We need a loose cover for the open water channels on top of a flow cell, 200 a year. It keeps out dirt and light, and operators lift it off by hand.

Take the left front corner of the cell's top face as datum, x right, y back. The top is 133 × 76 mm, with R19 at both front corners. Along its whole rear edge runs a lip 3 mm wide and 1.5 mm high. A knurled holder, Ø63.5, stands on the axis x 76, y 38 and rises 15.5 mm above the top face. A probe of Ø38.1 stands up out of it, and its 5 mm cable runs on to a fixed box. The cover must come off without unplugging that cable or moving the probe. It carries no load but handling, in damp air up to 40 °C.

Grey PVC sheet, 6.35 mm thick, suits damp air, and its weight keeps the lid down. The outline is milled to follow the cell's top.

A 65 mm hole leaves 0.75 mm round the holder, which locates the lid. A rebate of 3.2 × 1.7 mm fits over the rear lip with 0.2 mm to spare.

The lid lifts over the probe, and the cable then leaves through a 10 mm gap from the hole to the back edge. A hand seldom lifts a lid level. The hole is therefore relieved from below to Ø67 over 4.5 mm, so that a tipped lid does not catch the knurl. The relief is shifted 1.5 mm back and does not touch the web in front of the hole. That web is only 5.5 mm wide and is the lid's weakest place.

The model, in CadQuery:

```python
"""Lid."""

import cadquery as cq

BODY_W = 133
BODY_D = 76
BODY_R = 19
LIP_W, LIP_H = 3, 1.5
WELL = (76, BODY_D / 2)
LID_T, LID_PLAY, LID_HOLE = 6.35, 0.2, 65
LID_RELIEF_D, LID_RELIEF_H, LID_RELIEF_SHIFT = 67, 4.5, 1.5  # lets the lid tip without catching the knurl
LID_GAP = 10  # lets the cable out when the lid is lifted


def plan(height):
    """Outline of body and lid, extruded to the height."""
    return (
        cq.Workplane("XY")
        .box(BODY_W, BODY_D, height, centered=False)
        .edges("|Z")
        .edges("<Y")
        .fillet(BODY_R)
    )


hole = cq.Workplane("XY", origin=WELL).circle(LID_HOLE / 2).extrude(LID_T)
gap = cq.Workplane("XY", origin=WELL).box(LID_GAP, BODY_D, LID_T, centered=(True, False, False))
lip = cq.Workplane("XY", origin=(0, BODY_D - LIP_W - LID_PLAY)).box(
    BODY_W, LIP_W + LID_PLAY, LIP_H + LID_PLAY, centered=False
)
# The relief lies toward the back, and leaves the web in front of the hole whole
relief = (
    cq.Workplane("XY", origin=WELL)
    .center(0, LID_RELIEF_SHIFT)
    .circle(LID_RELIEF_D / 2)
    .extrude(LID_RELIEF_H)
)

result = plan(LID_T).cut(hole).cut(gap).cut(lip).cut(relief)
```
